- The front half of a toy robot's head. The head turns by hand, 30 degrees each way, and stays put.
- Datum: the neck's axis at the torso's top face. The two halves meet on a plane through this axis.
- Torso: a 15.3 hole in a 1.8 wall. A rubber ring, 10 x 2, lies 8.6 below the top face in a 13.4 seat. A stop post 3 wide stands in front, outside 10.3 radius.
- Back half: 2.6 x 8 tapping screws from behind at 17 each side, 12.5 high, and on the centre, 46.5 high. Its seats for their bosses lie 4 ahead of the axis.
- Visor: 36 wide, from 15.5 to 32 high, on a seat 19 ahead of the axis, screwed from inside at 12.5 each side, 26.5 high. Its 5 mm lamp is 25 high.
- Four 0.9 mm leads pass through the neck.
- Room: shoulder collars slope up from the top face 24 beside the axis, are 30 beside it at 8 high, and rise 11.5 in all.
- Pull of 67 N; drops from 0.9 m. 60,000 a year.

Splitting the head through the neck's axis lets each half carry half of a hollow peg, so the neck needs no piece of its own. The half is ABS, injection moulded, with 1.8 mm walls.

The peg's journal is 15 mm across in the 15.3 mm hole. Behind the wall it widens to a 20 mm flange, which overlaps the hole by more than 2 mm all round and takes the 67 N pull. Below that is a groove for the rubber ring. An ear on the flange, 13 mm in radius, ends square against the torso's post at 30 degrees each way, so the leads cannot be twisted off. They run through a bore of 9 mm, which narrows to 6.6 from the flange down.

Three 5.4 mm bosses take the screws from behind, so none shows on the face. A lip 0.8 mm thick and 1.2 high locates the back half. The visor lies in a recess with 0.15 mm clearance, over holes for its lamp and two screws.

The model, in build123d:

```python
"""Helmet front, drawn as it lies in its mould: X across, Y up the neck's axis from the torso's top face, Z forward from the parting, along the pull."""

import math
from collections import namedtuple
from functools import cache
from itertools import pairwise
from build123d import *

WALL = 1.8
DRAFT = 1.0  # degrees, on the skin
FINE_DRAFT = 0.6  # degrees, on recesses, ribs and bosses
GAP = 0.15  # round a piece in its recess
BLEND = 0.8  # edge radius of raised details
RELIEF = 0.6  # height of flat details that follow a face
FAR = 70  # further than any wall lies from its parting
FRONT = 1
LEAD_IN = 0.3
GATE_ROOM, GATE_NICK_W = 0.6, 3  # the room beside a panel for what is left of its gate
COVE = WALL / 2
LIP_T, LIP_H, LIP_PLAY, REBATE_H = 0.8, 1.2, 0.1, 1.35  # the inner part of a front half's wall stands on into a rebate in the back half
PILOT_D, PILOT_DEEPEST, CLEAR_D, BOSS_D = 2.05, 20, 2.9, 5.4
WELL_D, WELL_WALL, SPIGOT = 5.6, 1.3, 1.0
LED_D = 5.0
LED_HOLE_D = LED_D + 0.1
Form = namedtuple("Form", "corners radius level flipped at angle", defaults=(False, (0, 0), 0))


def form(*corners, radius=WALL, level=0):
    """One armour plate or mass: its corners and edge radius. One with a radius under the wall stays solid."""
    return Form(corners, radius, level)


def across(*corners):
    """The corners and their mirror images about the centre plane."""
    return (*corners, *((-c[0], *c[1:]) for c in corners[::-1] if c[0]))


def pair(*forms):
    """Each form on the left and on the right."""
    return (*forms, *(f._replace(flipped=True) for f in forms))


def swung(corners, at, angle):
    """Corners turned about the pull, and moved to a place."""
    c, s = math.cos(math.radians(angle)), math.sin(math.radians(angle))
    return tuple((at[0] + p[0] * c - p[1] * s, at[1] + p[0] * s + p[1] * c, *p[2:]) for p in corners)


def rectangle(u0, u1, v0, v1):
    return ((u0, v0), (u1, v0), (u1, v1), (u0, v1))


def slope(degrees):
    return math.tan(math.radians(degrees))


HELMET = (
    form(*across((24.5, 45, 8), (24.5, 45, -13), (24.5, 3, 12), (24.5, 3, -13), (21, 52, 9), (21, 52, -13), (12, 42, 24), (16, 26, 29), (12, 8, 29), (19, 46, -24), (19, 8, -24)), radius=9),  # skull
    form(*across((22, 27, 19), (22, 46, 14), (22, 46, -6), (17.5, 53.5, 10), (17.5, 53.5, -10), (16.5, 52.7, 20), (13.5, 47.5, 28), (9, 38, 33.5), (6, 22, 35), (18, 28, 28), (20, 43, 22), (13, 48, -19)), radius=8),  # forehead
    form(*across((7.5, 29, 36), (7, 32, 35.7), (15.5, 29.5, 31), (15, 33, 30.6), (20.5, 31.5, 24), (20, 35.5, 23.5), (22.6, 33, 15), (22.2, 37, 15)), radius=1.2),  # brim
    form(*across((28, 18, 6), (28, 7.5, 6), (28, 18, -7), (28, 7.5, -7), (25, 25, 4), (25, 25, -8), (25, 4.5, 10), (23, 4.5, -12), (14, 0.6, 26), (14, 0.6, -8), (21, 15, 23), (18.5, 6.5, 27), (8, 12, 34), (7, 0.6, 35), (18, 8, -19)), radius=2.5),  # jaw
    form(*across((5, 1, 38), (5.5, 11, 39), (8, 0.9, 33), (8, 14, 33), (6, 15.5, 35))),  # chin
    *pair(
        form((26, 42, 4), (26, 42, -7), (26.3, 30, 6), (26.3, 30, -8), (22, 49.5, 6), (22, 49.5, -8), (23, 28.5, 12), (23, 43, 12), (16, 50.5, 5), (16, 50.5, -7), (20, 29, 0), radius=BLEND),  # ear plate
        form((5, 13.5, 36), (6, 16.5, 35), (19, 25, 24), (22.5, 22, 21), (20, 16, 25), (12, 12.5, 32.5), (23, 31, 16), (19, 31, 22), radius=BLEND),  # cheek
        form((7, 1.5, 36.5), (7, 8, 37), (15, 10, 32.5), (15, 2.5, 31.5), (18, 12, 27.5), (17.5, 4, 26.5), radius=BLEND),  # breather
    ),
)
BROW_PLATE = across((6.2, 31.5), (4.2, 37))
VISOR_SEAT = 19
VISOR_OUTLINE = across((5, 15.5), (9, 20.5), (13.5, 23), (18, 26), (18, 32), (10, 29.8))
LENS_Z = 262.5
LENS_OUTLINE = swung(across((5.5, -10), (9.5, -6), (9.5, 6), (5.5, 10)), (0, LENS_Z), 0)
BELT_PLATE_SEAT = 29.5
BELT_PLATE = (form(*across((15, 199, 36), (16, 194, 35), (13, 185.5, 34), (7, 177, 35), (4, 175.5, 35.5), (6.5, 189, 42), (12.5, 197.5, 39), (5, 180, 39.5)), level=BELT_PLATE_SEAT),)
PEG_COLLAR_R = 11
PEG_FLANGE_R = 10
EAR_AT = 2.5
STOP_BEVEL = 29
RING_BORE = 10
RING_BEHIND = 2.3
PEG = (-0.4, -0.2, 2.1, 2.25)  # the collar's end, the journal's two ends and the flange's start
PEG_STUB = ((-RING_BEHIND, PEG_FLANGE_R), (-2.1, 6.2), (-1.35, 6.2), (-1.25, RING_BORE / 2), (1.25, RING_BORE / 2), (1.3, 5.7), (2.4, 5.7), (3, 5.1), (3.1, 3))  # from the ring
PEG_BORE, STUB_BORE_R = (-2.6, -2.4, 2.4, 2.6), 3.3  # the same four places inside
Swivel = namedtuple("Swivel", "stop turn squeeze ear_r ring_at journal_r bore_r collar_wall")  # the two sides of the stop post, the range, the squeeze on the friction ring, the ear's radius, the ring's place, the journal, its bore, and the collar's wall
NECK = Swivel((-1.5, 1.5), (-30, 30), 0.15, 13, 8.6, 7.5, 4.5, WALL)
NECK_COLLAR = 3.5
HELMET_POSTS = ((-17, 12.5, 4), (17, 12.5, 4), (0, 46.5, 4))
VISOR_SCREWS = across((12.5, 26.5))
VISOR_GATE, LENS_GATE, BELT_PLATE_GATE = ((0, min(y for _, y, *_ in outline)) for outline in (VISOR_OUTLINE, LENS_OUTLINE, BELT_PLATE[0].corners))  # under each panel
VISOR_LAMP = (0, 25)


def convex(points):
    """The convex outline round some points, anticlockwise."""
    def chain(row):
        out = []
        for p in row:
            while len(out) > 1 and (out[-1][0] - out[-2][0]) * (p[1] - out[-2][1]) - (out[-1][1] - out[-2][1]) * (p[0] - out[-2][0]) < 1e-6:
                out.pop()
            out.append(p)
        return out[:-1]

    row = sorted({(round(p[0], 9), round(p[1], 9)) for p in points})
    return chain(row) + chain(row[::-1])


def sides(outline):
    """Each side's first corner and outward normal."""
    ends = list(zip(outline, (*outline[1:], outline[0])))
    way = math.copysign(1, sum(a[0] * b[1] - a[1] * b[0] for a, b in ends))
    return [(a, Vector(b[1] - a[1], a[0] - b[0]).normalized() * way) for a, b in ends]


def grown(outline, by):
    edges = sides(outline)
    return [tuple(Vector(*p) + (m + n) * (by / (1 + m.dot(n))))[:2] for (_, m), (p, n) in zip(edges[-1:] + edges, edges)]


@cache
def skeleton(f):
    """A form's corners, drawn in by its edge radius, and the outline on the parting that gives every side its draft."""
    heights = [c[2] - f.level for c in f.corners]
    heights = [h and h * (1 - f.radius / (max(heights) if h > 0 else -min(heights))) for h in heights]
    columns = []
    for column in list(zip(*f.corners))[:2]:
        low, high = min(column), max(column)
        under, over = (f.radius + max(way * (c - end) + abs(h) * slope(DRAFT) for c, h in zip(column, heights)) for way, end in ((-1, low), (1, high)))
        columns.append([low + under + (c - low) * (1 - (under + over) / (high - low)) for c in column])
    points = list(zip(*columns, heights))
    waist = rectangle(-500, 500, -500, 500)
    for _, n in sides(convex(points)):
        reach = max(n.X * u + n.Y * v + abs(h) * slope(DRAFT) for u, v, h in points)
        kept = []
        for p, q in zip(waist, (*waist[1:], waist[0])):
            s, t = (n.X * c[0] + n.Y * c[1] - reach for c in (p, q))
            kept += [p] * (s <= 0) + ([tuple(p[k] + (q[k] - p[k]) * s / (s - t) for k in (0, 1))] if s * t < 0 else [])
        waist = kept
    return [(u, v, h + f.level) for u, v, h in points if h], waist


def flat_sided(outlines):
    """The solid that some flat faces enclose."""
    return Solid(Shell([Face(Wire.make_polygon(outline)) for outline in outlines]))


@cache
def facets(f):
    """The faceted solid through a form's skeleton, one face to a plane."""
    points, waist = skeleton(f)
    corners, faces = [Vector(p) for p in (*points, *((u, v, f.level) for u, v in waist))], {}
    middle = sum(corners, Vector()) / len(corners)
    with BuildPart() as wrapped:
        ConvexPolyhedron(corners)
    for face in wrapped.faces():
        at, normal = face.center(), face.normal_at()
        plane = Plane(at, z_dir=normal * math.copysign(1, normal.dot(at - middle)))
        on = tuple(k for k, c in enumerate(corners) if abs((c - at).dot(normal)) < 1e-7)
        flat = {(round((corners[k] - at).dot(plane.x_dir), 9), round((corners[k] - at).dot(plane.y_dir), 9)): corners[k] for k in on}
        faces[on] = [flat[p] for p in convex(flat)]
    return flat_sided(faces.values())


@cache
def mass(f, inset=0):
    """A form with its edges blended; with an inset of one wall, the room inside it."""
    if f.at != (0, 0) or f.angle:
        return Pos(*f.at) * Rot(0, 0, f.angle) * mass(f._replace(at=(0, 0), angle=0), inset)
    if f.flipped:
        return mass(f._replace(flipped=False), inset).mirror(Plane.YZ)
    return facets(f).offset_3d([], f.radius - inset, tolerance=1e-6, kind=Kind.ARC) if f.radius > inset else facets(f)


def united(shapes):
    *rest, last = (solid for shape in shapes for solid in shape.solids())
    return Part(last.fuse(*rest).solids())


def masses(forms):
    return [mass(f, 0) for f in forms]


@cache
def room(forms, wall=WALL):
    return united(mass(f, wall) for f in forms if f.radius >= WALL)


def prism(outline, start, end, grow=0.0, draft=FINE_DRAFT):
    """An outline drawn out along the pull. It narrows from start to end by the draft; a negative draft widens it."""
    near, far = ([(u, v, h) for u, v in grown(outline, by)] for h, by in ((start, grow), (end, grow - abs(end - start) * slope(draft))))
    return flat_sided([near, far, *([near[k - 1], near[k], far[k], far[k - 1]] for k in range(len(near)))])


def embossed(f, outlines, side=FRONT):
    """Flat plates and ribs that follow a form's face."""
    reach = max(side * c[2] for c in f.corners) + 2 * RELIEF
    with BuildPart() as raised:
        add([prism(outline, 0, side * reach, reach * slope(FINE_DRAFT)) for outline in outlines])
        add(mass(f, -RELIEF), mode=Mode.INTERSECT)
    return raised.solids()


def lathed(profile, at, arc=360):
    """A closed profile of (along, radius) turned about the X axis of a plane."""
    return Solid.revolve(Face(Wire.make_polygon([at.from_local_coords(corner) for corner in profile])), arc, Axis(at.origin, at.x_dir))


def spindle(stations, at):
    """A solid of revolution through stations of (along, radius)."""
    return lathed([(stations[0][0], 0), *stations, (stations[-1][0], 0)], at)


def upright(at, level=0, side=1):
    """A plane whose X runs along the pull, from a place at a height."""
    return Plane((at[0], at[1], level), x_dir=(0, 0, side), z_dir=(0, 1, 0))


def lying(at, angle, level=0):
    """A plane whose X lies in the parting."""
    return Plane((at[0], at[1], level), x_dir=swung([(1, 0, 0)], (0, 0), angle)[0], z_dir=(0, 0, 1))


def post(at, diameter, start, end, draft=0.0):
    """A round post or pin along the pull, widening from start to end by the draft."""
    return spindle([(0, diameter / 2), (abs(end - start), diameter / 2 + abs(end - start) * slope(draft))], upright(at, start, math.copysign(1, end - start)))


def ceiling(inside, at, side):
    """How far a room reaches along the pull at a place."""
    return side * max(side * point.Z for point, _ in inside.find_intersection_points(Axis((at[0], at[1], 0), (0, 0, 1))))


def pilot(at, mouth, end):
    """A screw's pilot hole, with its lead-in."""
    depth, r = min(abs(end - mouth), PILOT_DEEPEST), PILOT_D / 2
    return spindle([(-0.2, r + LEAD_IN + 0.2), (LEAD_IN, r), (depth, r - depth * slope(FINE_DRAFT))], upright(at, mouth, math.copysign(1, end - mouth)))


def well_bore(at, side):
    """The socket for the other half's boss, the screw's clearance hole and the well for its head."""
    socket = BOSS_D / 2 + 0.1
    return spindle([(-SPIGOT - 0.1, socket + LEAD_IN), (LEAD_IN - SPIGOT, socket), (0, socket), (0, CLEAR_D / 2), (WALL, CLEAR_D / 2), (WALL, WELL_D / 2), (FAR, WELL_D / 2 + FAR * slope(FINE_DRAFT))], upright(at, at[2], side))


def seam(forms, side, ports, recess=None):
    """The room and the inner part of its wall, just behind the parting: the back half loses it as a rebate, the front half keeps it as a lip that stops at each port."""
    outer, depth = (WALL - LIP_T, LIP_H) if side == FRONT else (WALL - LIP_T - LIP_PLAY, REBATE_H)
    breaks = [(convex([(corner.X, corner.Y) for corner in section(port, Plane.XY.offset(0.05), mode=Mode.PRIVATE).vertices()]), LIP_PLAY) for port in ports if side == FRONT]
    gaps = [prism(outline, 1, -2 * depth, gap, -FINE_DRAFT) for outline, gap in (*breaks, *([(recess, GAP + outer)] if recess else []))]
    layer = prism(rectangle(-450, 450, -450, 450), -depth, 0.5, draft=0)
    band = united(mass(f, outer) & layer for f in forms if f.radius >= WALL and min(c[2] for c in f.corners) < 0)
    return band.cut(*gaps) if gaps else band


def edges_at(shape, places):
    """The edges whose middles lie nearest to some places."""
    middles = [(edge.center(), edge) for edge in shape.edges()]
    return [min(middles, key=lambda middle: (middle[0] - Vector(place)).length)[1] for place in places]


def pocket(top, outline, floor, rounded=()):
    """A panel's recess. Its floor is rounded into the wall along a run of its corners."""
    with BuildPart() as recess:
        add(prism(outline, floor, top, GAP, -FINE_DRAFT))
        if rounded:
            fillet(edges_at(recess, [((a[0] + b[0]) / 2, (a[1] + b[1]) / 2, floor) for a, b in pairwise(rounded)]), COVE)
    return recess.part


def void(inside, side, level=0, recesses=(), tapped=(), wells=(), keep=(), lip=None, coves=()):
    """All that is cut from a skin to leave the shell on one side of its parting.

    recesses: as for pocket. tapped, wells: place and joint height of the bosses that screws bite into, and of
    the wells that take the screws' heads and locate the other half's bosses. keep: ribs and pads that stay in the room. lip: the seam.
    coves: the room's edges that are rounded.
    """
    bosses = [post(p, BOSS_D, p[2], level + side * FAR, FINE_DRAFT) for p in tapped]
    tubes = [post(p, WELL_D + 2 * WELL_WALL, p[2] - side * SPIGOT, level + side * FAR, FINE_DRAFT) for p in wells]
    housings = [prism(outline, floor - side * WALL, level + side * FAR, GAP + WALL, -FINE_DRAFT) for outline, floor, *_ in recesses]
    hollow = inside.cut(*housings) if housings else inside
    if coves:
        hollow = hollow.fillet(COVE, edges_at(hollow, coves))
    pilots = [pilot(p, p[2], ceiling(hollow, p, side)) for p in tapped]
    other_half = prism(rectangle(-450, 450, -450, 450), level, level - side * 2 * FAR, draft=0)
    if lip:
        other_half = other_half.cut(lip) if side == FRONT else other_half.fuse(lip)
    hollow = united([other_half, hollow])
    if bosses or tubes or keep:
        hollow = hollow.cut(*(solid for shape in (*bosses, *tubes, *keep) for solid in shape.solids()))
    return [*hollow.solids(), *(pocket(level + side * FAR, *recess) for recess in recesses), *pilots, *(well_bore(p, side) for p in wells)]


def gate_nick(at, floor):
    """A nick in the wall of a recess, where the panel's gate was cut off."""
    return prism(rectangle(at[0] - GATE_NICK_W / 2, at[0] + GATE_NICK_W / 2, at[1] - GATE_ROOM, at[1] + GATE_ROOM), floor, FAR, draft=-FINE_DRAFT)


def floor_holes(places, floor, diameter):
    """Holes through the floor of a recess."""
    return [post(p, diameter, floor - WALL - 0.5, floor + 0.5) for p in places]


def stop_face(side):
    """A side of the stop post, seen along the peg. Far from the middle it is bevelled to a radial face, so that the ear ends square."""
    return (side, abs(side) / slope(STOP_BEVEL)), (side, FAR)


def swivel_peg(at, collar, swivel):
    """Collar, journal, flange and the stub for the friction ring. The flange's ear has a gap whose ends meet the stop post flat."""
    (low, high), (back, forward), end = swivel.stop, swivel.turn, swivel.ring_at - RING_BEHIND
    gap = ((0, 0), *swung(stop_face(high + 0.05), (0, 0), -forward), (0, FAR), *swung(stop_face(low - 0.05)[::-1], (0, 0), -back))
    journal = zip(PEG, (PEG_COLLAR_R, swivel.journal_r, swivel.journal_r, PEG_FLANGE_R))
    with BuildPart() as ear:
        add(lathed(((EAR_AT - 0.15, 9), (EAR_AT, swivel.ear_r - 2), (EAR_AT + 1.6, swivel.ear_r), (end - 0.2, swivel.ear_r), (end - 0.05, 9)), at))
        with BuildSketch(Plane(at.origin, x_dir=at.y_dir, z_dir=at.x_dir)):
            Polygon(*gap, align=None)
        extrude(amount=swivel.ring_at, mode=Mode.SUBTRACT)
    return united([spindle([(-collar, PEG_COLLAR_R), *journal, *((swivel.ring_at + s, r) for s, r in PEG_STUB)], at), ear.part])


def swivel_bore(at, collar, swivel):
    """The way for the wires. It widens inside a flange that is thick enough to be cored out."""
    start, end, bore, cored = EAR_AT + 1.5, swivel.ring_at - RING_BEHIND - 1.7, STUB_BORE_R, PEG_FLANGE_R - WALL
    chamber = ((start, bore), (start + 0.1, cored), (end - 0.1, cored), (end, bore)) if end - start > WALL else ()
    mouth = PEG_COLLAR_R - swivel.collar_wall
    journal = zip(PEG_BORE, (mouth, swivel.bore_r, swivel.bore_r, bore))
    return spindle([(-collar - 2.5, mouth), *journal, *chamber, (swivel.ring_at + PEG_STUB[-1][0] + 0.5, bore)], at)


NECK_PEG = lying((0, 0), -90)


@cache
def helmet_skin():
    return united([*masses(HELMET), *embossed(HELMET[1], [BROW_PLATE]), swivel_peg(NECK_PEG, NECK_COLLAR, NECK)])


def helmet_ports():
    return [swivel_bore(NECK_PEG, NECK_COLLAR, NECK)]


with BuildPart() as helmet:
    add(helmet_skin(), clean=False)
    add([*void(room(HELMET), FRONT, recesses=[(VISOR_OUTLINE, VISOR_SEAT)], tapped=HELMET_POSTS, lip=seam(HELMET, FRONT, helmet_ports())), *helmet_ports(),
         *floor_holes([VISOR_LAMP], VISOR_SEAT, LED_HOLE_D), *floor_holes(VISOR_SCREWS, VISOR_SEAT, CLEAR_D), gate_nick(VISOR_GATE, VISOR_SEAT)], mode=Mode.SUBTRACT)

result = helmet.part
```
